The rearmost cap of a servo motor protects the encoder and carries its receptacle. It closes a round neck 88 mm across. Measured into the neck from its end face, the bore is 80 mm down to 7 mm, tapers to 78 mm at 9.75 mm and stays 78 mm beyond; three M4 set screws point inward at 4.5 mm. The encoder, 58 mm across, ends 3.5 mm inside the face, but its plug and folded leads reach 33 mm out behind it. An M23 receptacle must face outward radially: 26 mm square flange, 20 mm hole, M2.5 screws 19.8 mm square, with contacts reaching 10 mm inward. Expect coolant spray, knocks and tugs on the plug. Dealers remove the cap for service. Quantity: 2,000 a year.

A thin closed shell with ribs suits pressure die casting, and 2,000 a year justify the die. The alloy is A380, with walls of about 2.7 mm.

A flange of 88 mm covers the neck's end. Behind it the barrel narrows to 61 mm and runs to 58.5 mm, enough for the folded leads and the receptacle's tail. Twelve tapering ribs, 3.8 mm thick at the foot, carry knocks and tugs from the barrel into the flange. The rear half of the top rib gives way to a flat pad at 32 mm radius, milled and drilled for the receptacle, with its centre 43 mm back.

The spigot is 15 mm long and turned to 77.94 mm. Its O-ring lies near the tip, beyond 10.6 mm, so it seals in the 78 mm bore. On the way in it passes the set screws' holes inside the wider relief and isn't cut by them. A groove 4.4 mm wide and 1 mm deep takes the screws' tips at any angle, so the cap can be turned to suit the cable.

The model, in FreeCAD:

```python
"""Encoder cover.

z = 0 is the neck's end face, on which the flange seats; +z points out of the neck, and +y to the receptacle.
COVER_SCREW_AT is counted from the shoulder on which the part that carries the neck seats, at z = -ADAPTER_LONG.
"""

import math
import FreeCAD as App
import Part
from FreeCAD import Vector

DIE_DRAFT, DIE_STOCK = 1, 0.7  # degrees, on the ribs; mm of stock on the flange's seat and the spigot's tip
LEAD_IN = 0.5
SPIGOT_PLAY = 0.06  # on the diameter, taken off the spigot
GROOVE_DEEP = 1.6
GROOVE_WIDE = 2.7
PITCH = {2.5: 0.45, 3: 0.5, 4: 0.7, 5: 0.8, 6: 1, 8: 1.25}
TAP_DRILL = {2.5: 2.05, 3: 2.5, 4: 3.3, 5: 4.2, 6: 5, 8: 6.8}
DRILL_ON = 2  # pitches of drilled hole under a blind thread
POINT = 140  # drill point
FLANGE = 140
ADAPTER_LONG = 49
NECK_BORE = 78
COVER_SCREW_AT = 44.5
COVER_LONG = 58.5
COVER_FLANGE, COVER_FLANGE_THICK, COVER_ROOT, COVER_TIP, COVER_ROUND = 44.2, 4.5, 30.6, 29.4, 2.5
COVER_RIBS, COVER_RIB_THICK, COVER_RIB_TIP = 12, 3.8, 30.2
COVER_PAD, COVER_PAD_WIDE, COVER_PAD_FROM, COVER_SIGNAL_AT = 32, 27, 29, 43
COVER_WALL, COVER_SPIGOT, COVER_SPIGOT_INNER, COVER_GROOVE_WIDE, COVER_GROOVE_DEEP = 2.7, 15, 34.2, 4.4, 1
SIGNAL_HOLES = 19.8
SIGNAL_SCREW = 2.5
SIGNAL_THREAD_DEEP = 4.5
SIGNAL_HOLE = 20

ORIGIN, Z_AXIS = Vector(0, 0, 0), Vector(0, 0, 1)


def square_of(x, y):
    return [(x, y), (-x, y), (-x, -y), (x, -y)]


def lean(depth, angle):
    return depth * math.tan(math.radians(angle))


def radial(angle, radius, z):
    """A place whose z points away from the motor's axis."""
    turn = App.Placement(ORIGIN, App.Rotation(Z_AXIS, angle))
    return turn * App.Placement(Vector(radius, 0, z), App.Rotation(Vector(0, 1, 0), 90))


SIGNAL_SCREW_PLACES = square_of(SIGNAL_HOLES / 2, SIGNAL_HOLES / 2)


def turned(points):
    """A solid turned about z from a polygon of (radius, z); a third number at a corner rounds it."""
    places = [Vector(point[0], 0, point[1]) for point in points]
    corners = []
    for i, (_, _, *own) in enumerate(points):
        corner = places[i]
        if own:
            size = own[0]
            before = (places[i - 1] - corner).normalize()
            after = (places[(i + 1) % len(places)] - corner).normalize()
            half = before.getAngle(after) / 2
            back = size / math.tan(half)
            middle = corner + (before + after).normalize() * (size / math.sin(half) - size)
            corners.append((corner + before * back, middle, corner + after * back))
        else:
            corners.append((corner, None, corner))
    edges = []
    for i, (start, middle, end) in enumerate(corners):
        edges.append(Part.LineSegment(corners[i - 1][2], start).toShape())
        if middle is not None:
            edges.append(Part.Arc(start, middle, end).toShape())
    return Part.Face(Part.Wire(edges)).revolve(ORIGIN, Z_AXIS, 360)


def mirrored(half):
    """The whole of an outline that is symmetric about its first axis."""
    return [*half, *[(x, -y) for x, y in reversed(half)]]


def section(points, z):
    """A closed polygon at height z."""
    return Part.makePolygon([Vector(x, y, z) for x, y in [*points, points[0]]])


def spigot(bore, shoulder, tip, groove_from_tip=2.5):
    """Turned outline of a spigot with its O-ring groove, from the shoulder to the tip."""
    radius, root, way = (bore - SPIGOT_PLAY) / 2, bore / 2 - GROOVE_DEEP, math.copysign(1, tip - shoulder)
    far = tip - way * groove_from_tip
    near = far - way * GROOVE_WIDE
    return [(radius, shoulder), (radius, near), (root, near), (root, far), (radius, far), (radius, tip - way * LEAD_IN), (radius - LEAD_IN, tip)]


def tapped(size, deep):
    """A blind tapped hole that goes down from z = 0, with the drilled hole under it."""
    core, floor = TAP_DRILL[size] / 2, deep + DRILL_ON * PITCH[size]
    return turned([(0, 1), (size / 2, 1), (size / 2, -deep), (core, -deep), (core, -floor), (0, -floor - lean(core, 90 - POINT / 2))])


def rib(inner, outer, thick, foot, top, outer_top, draft):
    """A drafted radial rib along +x, from z = foot to z = top."""
    thin = thick - 2 * lean(abs(top - foot), draft)
    return Part.makeLoft([section(mirrored([(inner, wide / 2), (end, wide / 2)]), z)
                          for z, wide, end in ((foot, thick, outer), (top, thin, outer_top))], True, True)


def ring(bore, outer, long):
    return Part.makeCylinder(outer / 2, long).cut(Part.makeCylinder(bore / 2, long))


def receptacle_holes():
    """What a signal receptacle needs under its flange."""
    holes = [tapped(SIGNAL_SCREW, SIGNAL_THREAD_DEEP).translated(Vector(x, y, 0)) for x, y in SIGNAL_SCREW_PLACES]
    holes.append(Part.makeCylinder(SIGNAL_HOLE / 2, 26, Vector(0, 0, -13)))
    return holes


COVER_SPIGOT_TURNED = spigot(NECK_BORE, 0, -COVER_SPIGOT, 1.7)
COVER_GROOVE_AT = COVER_SCREW_AT - ADAPTER_LONG - COVER_GROOVE_WIDE / 2


def cover_casting():
    """The die parts at the flange's front face."""
    tip, roof, ledge = -COVER_SPIGOT - DIE_STOCK, COVER_LONG - COVER_WALL, COVER_FLANGE_THICK - COVER_WALL
    foot, rib_end = COVER_FLANGE_THICK - 0.5, COVER_LONG - 1.5
    casting = turned([(0, tip), (NECK_BORE / 2 + 0.5, tip), (NECK_BORE / 2 + 0.8, -DIE_STOCK, 0.8), (COVER_FLANGE, -DIE_STOCK), (COVER_FLANGE - lean(5, 2), COVER_FLANGE_THICK, 0.5),
                      (COVER_ROOT, COVER_FLANGE_THICK, 1.5), (COVER_TIP, COVER_LONG, COVER_ROUND), (0, COVER_LONG)])
    blade = rib(COVER_TIP - 4, COVER_FLANGE - 0.6, COVER_RIB_THICK, foot, rib_end, COVER_RIB_TIP, DIE_DRAFT)
    casting = casting.multiFuse([blade.rotated(ORIGIN, Z_AXIS, angle) for angle in range(0, 360, 360 // COVER_RIBS)]).removeSplitter()
    # the receptacle's pad takes the place of the top rib's rear half
    casting = casting.cut(Part.makeBox(2 * COVER_RIB_THICK, COVER_FLANGE, COVER_LONG, Vector(-COVER_RIB_THICK, COVER_PAD, COVER_PAD_FROM)))
    pad = Part.makeLoft([section(mirrored([(top - 12, half + 6.5), (top, half)]), z)
                         for z, top, half in ((foot, COVER_PAD + 1.2, COVER_PAD_WIDE / 2 + 0.5), (rib_end + 0.3, COVER_PAD + 0.3, COVER_PAD_WIDE / 2 - 0.5))], True, True)
    casting = casting.fuse(pad.rotated(ORIGIN, Z_AXIS, 90)).removeSplitter()
    return casting.cut(turned([(0, tip), (COVER_SPIGOT_INNER + lean(14, 2.5), tip), (COVER_SPIGOT_INNER, ledge, 1.5), (COVER_ROOT - COVER_WALL + 0.1, ledge, 1.5),
                               (COVER_TIP - COVER_WALL - 0.1, roof, 1.5), (0, roof)]))


cover = cover_casting()
cover = cover.common(turned([(FLANGE / 2, 0), *COVER_SPIGOT_TURNED, (0, -COVER_SPIGOT), (0, COVER_LONG + 1), (FLANGE / 2, COVER_LONG + 1)]))
# the set screws' tips lie in this groove
cover = cover.cut(ring(NECK_BORE - 2 * COVER_GROOVE_DEEP, FLANGE, COVER_GROOVE_WIDE).translated(Vector(0, 0, COVER_GROOVE_AT)))
cover = cover.cut(Part.makeBox(COVER_FLANGE, 10, COVER_LONG, Vector(-COVER_FLANGE / 2, COVER_PAD, COVER_PAD_FROM + 0.5)))
signal_place = radial(90, COVER_PAD, COVER_SIGNAL_AT).toMatrix()
for hole in receptacle_holes():
    cover = cover.cut(hole.transformed(signal_place))

result = cover
Part.show(result)
```
